- Dark window in the right flank of a small outdoor delivery robot. A camera looks out through it and should not be noticed from outside.
- Datum: x to the rear, y to the right, z up from the floor, in mm.
- It lies in a rebate of the painted ABS flank, 2.2 deep, with a 6 wide ledge all round.
- Rebate corners (x, z, radius): (-276, 353, 27), (208, 483, 10), (160, 520, 55), (-251, 483, 28). The upper edge bows through (-40, 512) and the front edge through (-268, 422); the other two are straight.
- The flank's face is crowned: radius 1300 in the upright section and 3000 in plan, outermost at x -10, y 210, z 370. The window should continue it.
- Camera axis at x -60, z 460.
- Load: wiping, and knocks from bags.
- Rain, sun, -10 to 40 °C.
- 100 a year.

The window has to be dark, clear enough for a camera and tough, so it is tinted polycarbonate. Acrylic would be clear too, but cracks more easily when a bag hits it. Plain polycarbonate would miss two needs, though: wiping scratches it, and the sun yellows and hazes it in front of the camera. So the sheet is bought with a UV-resistant hard coat on its outer face, of a grade that can be formed. The inner face stays bare for the adhesive.

The face curves both ways: over 480 mm of length it bows by about 480²/(8 x 3000) = 10 mm. A flat sheet would not lie on the ledge, so the sheet is drape formed over a crowned tool, with its coated face away from the tool, and its outline is routed.

The sheet is 2 mm thick, which leaves 0.2 mm of the rebate for adhesive and brings the face flush. The outline stands 1 mm inside the rebate all round. Between PC and ABS, 40 K of warming changes the length by about 0.5 mm, so the gap never closes. The window still laps 5 mm of the ledge for the bond. It has no holes, so only the bond line needs sealing.

CAD program (OpenSCAD, mm):

```openscad
// Right window.

$fn = 96;

WINDOW_CORNERS = [[-276, 353, 27], [208, 483, 10], [160, 520, 55], [-251, 483, 28]];  // x, z, radius
WINDOW_BOWS = [[-40, 512], [-268, 422]];  // on its upper and its front edge
FLANK_Y = 210;
FLANK_X = -10;
FLANK_Z = 370;
FLANK_PLAN_R = 3000;
FLANK_SECTION_R = 1300;
WINDOW_T = 2;  // tinted PC sheet, with a formable UV-resistant hard coat on its outer face
WINDOW_GAP = 1;

CROWN_SWEEP = 12;      // degrees in plan, wider than the window
CROWN_SPAN = [-2, 8];  // degrees in section, taller than the window
CROWN_STEPS = 24;

function polar(r, angle) = r * [cos(angle), sin(angle)];

function corner(i) = [WINDOW_CORNERS[i % 4][0], WINDOW_CORNERS[i % 4][1]];

// centre of the circle through three points
function arc_centre(a, b, c) =
    let (u = b - a, v = c - a)
    a + [v[1] * (u * u) - u[1] * (v * v), u[0] * (v * v) - v[0] * (u * u)] / (2 * cross(u, v));

// the flank's crowned face, as a shell that lies t deep under the paint
module crown_shell(t) {
    centre = [FLANK_PLAN_R - FLANK_SECTION_R, FLANK_Z];
    angles = [for (i = [0:CROWN_STEPS])
        CROWN_SPAN[0] + (CROWN_SPAN[1] - CROWN_SPAN[0]) * i / CROWN_STEPS];
    translate([FLANK_X, FLANK_Y - FLANK_PLAN_R, 0])
        rotate([0, 0, 90 - CROWN_SWEEP / 2])
            rotate_extrude(angle = CROWN_SWEEP, $fn = 1440)
                polygon(concat(
                    [for (a = angles) centre + polar(FLANK_SECTION_R, a)],
                    [for (i = [CROWN_STEPS:-1:0]) centre + polar(FLANK_SECTION_R - t, angles[i])]
                ));
}

// all that lies inside the edge from corner i to the next: two straight edges, then two bows
module edge_side(i) {
    a = corner(i);
    b = corner(i + 1);
    if (i < 2) {
        translate(a)
            rotate(atan2(b[1] - a[1], b[0] - a[0]))
                translate([-1000, 0])
                    square([2000, 1000]);
    } else {
        centre = arc_centre(a, WINDOW_BOWS[i - 2], b);
        translate(centre)
            circle(r = norm(a - centre), $fn = 1440);
    }
}

// each corner is rounded between its own two edges
module window_outline(inset) {
    intersection_for (i = [0:3]) {
        radius = WINDOW_CORNERS[i][2];
        offset(r = radius - inset, $fn = 192)
            offset(delta = -radius)
                intersection() {
                    edge_side((i + 3) % 4);
                    edge_side(i);
                }
    }
}

module window_prism(inset) {
    translate([0, FLANK_Y + 6, 0])
        rotate([90, 0, 0])
            linear_extrude(height = 30)
                window_outline(inset);
}

intersection() {
    window_prism(WINDOW_GAP);
    crown_shell(WINDOW_T);
}
```
